A satellite antenna sits sunk in the hood of an outdoor machine, and rain runs in round it. We need the part that carries the antenna and gets rid of the water. The hood lifts straight off, so no hose may tie it to the machine.

Heights are from the ground, y from the nose, all on the centreline. The antenna's axis is at y = 965. It is 164 mm across at z = 807 and weighs 0.4 kg. Its flat base, 54 mm across, is at z = 768, with a 5/8-11 thread for a hollow screw from below (head 24 mm across flats, 6 mm high). The 3 mm hood has a 168 mm hole there; its top is at z = 807 on the antenna's axis, and rises from 804 at the hole's front edge to 810 at its rear edge.

Below lies a lid with its top at z = 740.5. The rear panel's inner face is at y = 1056. A fixed gutter in front of it is open upward from y = 1034.5 to 1054, 19 mm wide inside, rim at z = 752.5, floor at z = 743. 200 a year.

Make it a closed cup with its own spout. The bore matches the hood's 168 mm hole, which leaves 2 mm round the antenna, and narrows in a cone to a floor at z = 756. A 50 mm pillar in the middle carries the antenna's base at z = 768, 12 mm above the floor, so the screw hole stays out of the water.

Under the pillar a 44 mm pocket takes the screw's head and leaves a 5 mm sole.

A 6 mm drain leaves at floor level and runs back to a spout at y = 1043. The spout ends at z = 749, 3.5 mm below the gutter's rim and 6 mm above its floor. It drips in without touching, and lifts out with the hood.

A flange up to 12 mm wide follows the hood's curved inside and is bonded to it. Sintered PA12 gives that curve and the inner drain in one piece.

The model, in CadQuery:

```python
"""Antenna well."""

import math
import cadquery as cq

BOND = 0.1
HALF_W = 315
LENGTH = 1060
PANEL_T = 4
HOOD_WALL = 3
FAN_Y, FAN_Z, DOME_FIRST, DOME_STEP = 560, 200, 8, 13
DOME = [  # radius, crown 200 off centre, x of the shoulder, drop of the facet to the side band, blend of the shoulder
    (570, 0, 206, -24, 30),
    (593, 2, 209, 17, 30),
    (622, 5, 215, 44, 28),
    (618, 6, 220, 73, 20),
    (595, 6, 224, 88, 13),
    (576, 5, 230, 86, 10),
    (577, 4, 236, 87, 7),
    (599, 4, 239, 89, 6),
    (649, 4, 239, 90, 5),
    (742, 6, 242, 100, 5),
    (897, 8, 248, 124, 5),
]
ANTENNA_D = 164
ANTENNA_DROP = 39
REAR_ANTENNA = (0, 965, 807)
ANTENNA_WELL_D = ANTENNA_D + 4
POST_SOLE = 5
WELL_FLOOR_Z, WELL_FLOOR_D, WELL_WALL, DRAIN_D, DRAIN_Y = 756, 132, 3, 10, 1043  # the rear antenna stands in a closed, drained cup
GUTTER_Z = 747


def dome_bends():
    """Second differences of a natural spline through the dome's rows."""
    bends = [[0] * 5 for _ in DOME]
    for _ in range(30):
        for i in range(1, len(DOME) - 1):
            bends[i] = [(6 * (a - 2 * b + c) - p - q) / 4 for a, b, c, p, q in zip(*DOME[i - 1:i + 2], bends[i - 1], bends[i + 1])]
    return bends


BENDS = dome_bends()


def dome_point(angle, x):
    """A crowned deck that blends into the shoulder facet, which is full at the nose and hollow along the back."""
    i, t = divmod((angle - DOME_FIRST) / DOME_STEP, 1)
    i, s = int(i), 1 - t
    r, crown, shoulder, drop, blend = (s * a + t * b + ((s**3 - s) * p + (t**3 - t) * q) / 6 for a, b, p, q in zip(*DOME[i:i + 2], *BENDS[i:i + 2]))
    facet = sum(blend * math.log1p(math.exp((side * x - shoulder) / blend)) for side in (1, -1)) / (HALF_W - shoulder)
    hollow = 0.3 * math.tanh((angle - 40) / 18)
    r -= crown * (x / 200) ** 2 + drop * facet * (1 + hollow * (1 - facet))
    return cq.Vector(x, FAN_Y - r * math.cos(math.radians(angle)), FAN_Z + r * math.sin(math.radians(angle)))


def dome(inset):
    def point(angle, x):
        normal = (dome_point(angle, x + 0.1) - dome_point(angle, x - 0.1)).cross(dome_point(angle + 0.01, x) - dome_point(angle - 0.01, x))
        return dome_point(angle, x) - normal.normalized() * inset

    half = [50, 100, 140, 170, 190, 205, 217, 228, 238, 248, 260, 275, 300, 330]
    across = [*(-x for x in half[::-1]), 0, *half]
    ribs = [cq.Edge.makeSpline([point(angle, x) for x in across], parameters=across) for angle in range(9, 138, 4)]
    return cq.Solid.makeLoft([cq.Wire.assembleEdges([rib]) for rib in ribs]).Faces()[0]


def hood_room(x, y, z, away):
    """The room inside the hood between these limits, moved away from its wall."""
    block = cq.Solid.makeBox(x[1] - x[0], y[1] - y[0], z[1] - z[0], cq.Vector(x[0], y[0], z[0]))
    below = min(block.split(dome(HOOD_WALL)).Solids(), key=lambda half: half.Center().z)
    return cq.Workplane(obj=below.translate(cq.Vector(*away)))


def upright(d, x, y, start, end):
    """A round bar along z."""
    return cq.Workplane("XY", origin=(x, y, start)).circle(d / 2).extrude(end - start)


def lengthwise(d, x, z, start, end):
    """A round bar along y."""
    return cq.Workplane("XZ", origin=(x, start, z)).circle(d / 2).extrude(start - end)


def spun(profile, x, y):
    """A profile (r, z) turned about the upright axis through x, y."""
    return cq.Workplane("XZ", origin=(x, y, 0)).polyline(profile).close().revolve(360, (0, 0, 0), (0, 1, 0))


x, y, z = REAR_ANTENNA
r, floor_r, seat, knee = ANTENNA_WELL_D / 2, WELL_FLOOR_D / 2, z - ANTENNA_DROP, z - 10
room = hood_room((-110, 110), (y - 110, LENGTH), (WELL_FLOOR_Z - 20, 830), (0, 0, -BOND))

flange = (
    upright(ANTENNA_WELL_D + 24, x, y, z - 20, z + 10)
    .intersect(cq.Workplane("XY", origin=(0, 0, z - 20)).box(220, LENGTH - PANEL_T - 2, 30, centered=(True, False, False)))
    .cut(room.translate((0, 0, -WELL_WALL)))  # leaves the flange that is bonded to the hood
)
cup = spun([(0, WELL_FLOOR_Z - WELL_WALL), (floor_r + 2, WELL_FLOOR_Z - WELL_WALL), (r + WELL_WALL, knee), (r + WELL_WALL, z + 10), (0, z + 10)], x, y)
inside = spun([(0, seat), (25, seat), (27, WELL_FLOOR_Z), (floor_r, WELL_FLOOR_Z), (r, knee), (r, z + 20), (0, z + 20)], x, y)

well = (
    flange
    .union(cup)
    .union(lengthwise(DRAIN_D, x, WELL_FLOOR_Z + 2.5, y + floor_r - 8, DRAIN_Y))
    .union(upright(DRAIN_D + 1, x, DRAIN_Y, GUTTER_Z + 2, WELL_FLOOR_Z + 9))  # spout
    .intersect(room)
    .cut(inside)
    .cut(upright(44, x, y, WELL_FLOOR_Z - WELL_WALL, seat - POST_SOLE))  # for the screw's head
    .cut(lengthwise(DRAIN_D - 4, x, WELL_FLOOR_Z + 2.5, y + floor_r - 6, DRAIN_Y))
    .cut(upright(DRAIN_D - 3, x, DRAIN_Y, GUTTER_Z, WELL_FLOOR_Z + 6.5))
    .cut(upright(16.5, x, y, seat - 12, seat))
)

result = well
```
